- Encloses the place where a 230 V heating blanket's cord enters a warmed vessel, and the earth connection beside it.
- Datum: vessel axis, and the part's mid-height, 60 mm above the vessel's base ring.
- Seat: steel jacket of 109.5 mm outer radius. Two M4 screws come through it from inside, 11° to each side of the part's centre line, and reach 10 mm out.
- Cord: 5 mm thick. It enters a 10 mm boss on the centre line, 7 mm above mid-height, which ends at 112 mm radius.
- Earth stud: M4, 4° to one side, 2.5 mm below mid-height. Its nut needs a 7 mm socket from outside, after the part is mounted.
- Cord seal: bought M12 x 1.5 gland, thread 7 mm long, 21 mm high.
- A separate 3 mm cover closes the outside with two M3 x 10 screws.
- Spills and condensation; up to 60 °C.
- 300 a year.

The earth joint has to be made and inspected with the block already in place, so a 32 x 22 mm pocket runs right through it. A socket and the cord's loop both pass.

Acetal insulates, stands wet cleaning and mills well. The back is cut to the jacket's 109.5 mm radius, so the block seats all over. Its M4 threads are 12 mm deep and lie beside the pocket, with at least 2.9 mm between.

The gland screws in from below, where water drips off it. The floor of the pocket is 8 mm thick there, enough for the 7 mm thread. A 3 mm drain beside it lets condensation out.

A recess of 50 x 30 x 3 mm sinks the cover flush with the outer face. Its screws have M3 threads 8.5 mm deep for the 7 mm that reach in.

The part in CadQuery (millimetres):

```python
"""Lead block."""

import math
import cadquery as cq

PITCH = {3: 0.5, 4: 0.7, 5: 0.8, 6: 1, 10: 1}
RUN_OUT = 3  # pitches drilled under a blind thread
BORE_R = 101.5
WALL_T = 6
WALL_R = BORE_R + WALL_T
JACKET_T = 2
JACKET_R = WALL_R + JACKET_T
BLOCK_TO, BLOCK_W, BLOCK_H, BLOCK_R = 143, 56, 34, 4
BLOCK_SCREWS, BLOCK_TAP = (79, 101), 12
BLOCK_GLAND_X, BLOCK_DRAIN, BLOCK_DRAIN_D = 128, (114, 6), 3
POCKET_W, POCKET_LOW, POCKET_TOP, POCKET_R = 32, -9, 13, 5.5  # right through the block: the cord is led in and a 7 mm socket reaches the earth nut from outside
COVER_W = 50
COVER_H = 30
COVER_T = 3
COVER_SCREWS, COVER_TAP = [(-19.5, 0), (19.5, 0)], 8.5


def sin(a):
    return math.sin(math.radians(a))


def cos(a):
    return math.cos(math.radians(a))


def around(r, a):
    return r * sin(a), -r * cos(a)


def radial(r, a, z):
    """A place on the vessel whose z points outward and whose y points up."""
    return cq.Plane((*around(r, a), z), (cos(a), sin(a), 0), (*around(1, a), 0))


def bore(plane, points, d, depth):
    return cq.Workplane(plane).pushPoints(points).circle(d / 2).extrude(depth)


def tapped(plane, points, d, depth):
    return bore(plane, points, d, depth).union(
        bore(plane, points, d - PITCH[d], depth + RUN_OUT * PITCH[d])
    )


def block_outline():
    y = BLOCK_W / 2
    x = math.sqrt(JACKET_R**2 - y**2)
    return (
        cq.Workplane("XY")
        .moveTo(x, -y)
        .lineTo(BLOCK_TO, -y)
        .lineTo(BLOCK_TO, y)
        .lineTo(x, y)
        .threePointArc((JACKET_R, 0), (x, -y))
        .close()
    )


block_pocket = (
    cq.Workplane("YZ", origin=(BORE_R, 0, (POCKET_LOW + POCKET_TOP) / 2))
    .rect(POCKET_W, POCKET_TOP - POCKET_LOW)
    .extrude(BLOCK_TO - BORE_R)
    .edges("|X")
    .fillet(POCKET_R)
)

cover_recess = (
    cq.Workplane("YZ", origin=(BLOCK_TO - COVER_T, 0, 0))
    .rect(COVER_W, COVER_H)
    .extrude(COVER_T)
    .edges("|X")
    .fillet(POCKET_R)
)

COVER_SEAT = cq.Plane((BLOCK_TO - COVER_T, 0, 0), (0, 1, 0), (-1, 0, 0))

lead_block = (
    block_outline()
    .extrude(BLOCK_H / 2, both=True)
    .edges("|Z")
    .edges(">X")
    .fillet(BLOCK_R)
    .cut(block_pocket)
    .cut(cover_recess)
    .cut(tapped(COVER_SEAT, COVER_SCREWS, 3, COVER_TAP))
    .cut(bore("XY", [(BLOCK_GLAND_X, 0)], 12, -BLOCK_H))  # M12 x 1.5 for the gland
    .cut(bore("XY", [BLOCK_DRAIN], BLOCK_DRAIN_D, -BLOCK_H))
)
for a in BLOCK_SCREWS:
    lead_block = lead_block.cut(tapped(radial(JACKET_R - 1, a, 0), [(0, 0)], 4, BLOCK_TAP + 1))

result = lead_block
```
